An aluminium piston, 37.4 mm across its lands, must never touch the 38.1 mm bore it slides in. Design the ring that keeps them apart.

It sits in a groove 2.8 mm wide with a 35 mm root, and has to be fitted over a land by hand. The bore is hard anodised and polished. The piston moves 12.7 mm at up to 500 mm/s, in filtered air with only assembly grease, at 5 to 60 °C. The machine guides the load, so the ring carries just the weight and tilt of piston and rod. A separate seal holds the pressure. Quantity: 5,000 a year, one per cylinder.

Acetal slides well on a hard anodised bore with little grease, and it is springy enough to open over the land. Going from 35 to 37.4 mm inside strains the 1.48 mm wall by only about 0.3% on average.

The ring is 37.96 mm outside, which leaves 0.14 mm in the bore, and stands 0.28 mm above the lands. It is 2.6 mm wide, with 0.2 mm of play along the groove.

The split is 1.59 mm. From 20 to 60 °C the ring grows by about 115 mm × 0.00011 × 40 = 0.5 mm around, so the gap stays open and the ring can't jam. Bore and running face are turned in one chucking to keep the wall even, and the ring is split last.

The model, in build123d:

```python
"""Wear ring."""

from build123d import *

BORE = 38.1
WEAR_GROOVE_W = 2.8
WEAR_ROOT_D = 35
WEAR_OD = BORE - 0.14  # leaves room for the bore's hard coat
RING_PLAY = 0.2  # of the ring along its groove
WEAR_SPLIT = 1.587
outer = WEAR_OD
inner = WEAR_ROOT_D
width = WEAR_GROOVE_W - RING_PLAY
split = WEAR_SPLIT

with BuildPart() as ring:
    with BuildSketch():
        Circle(outer / 2)
        Circle(inner / 2, mode=Mode.SUBTRACT)
        Rectangle(outer, split, align=(Align.MAX, Align.CENTER), mode=Mode.SUBTRACT)
    extrude(amount=width / 2, both=True)

result = ring.part
```
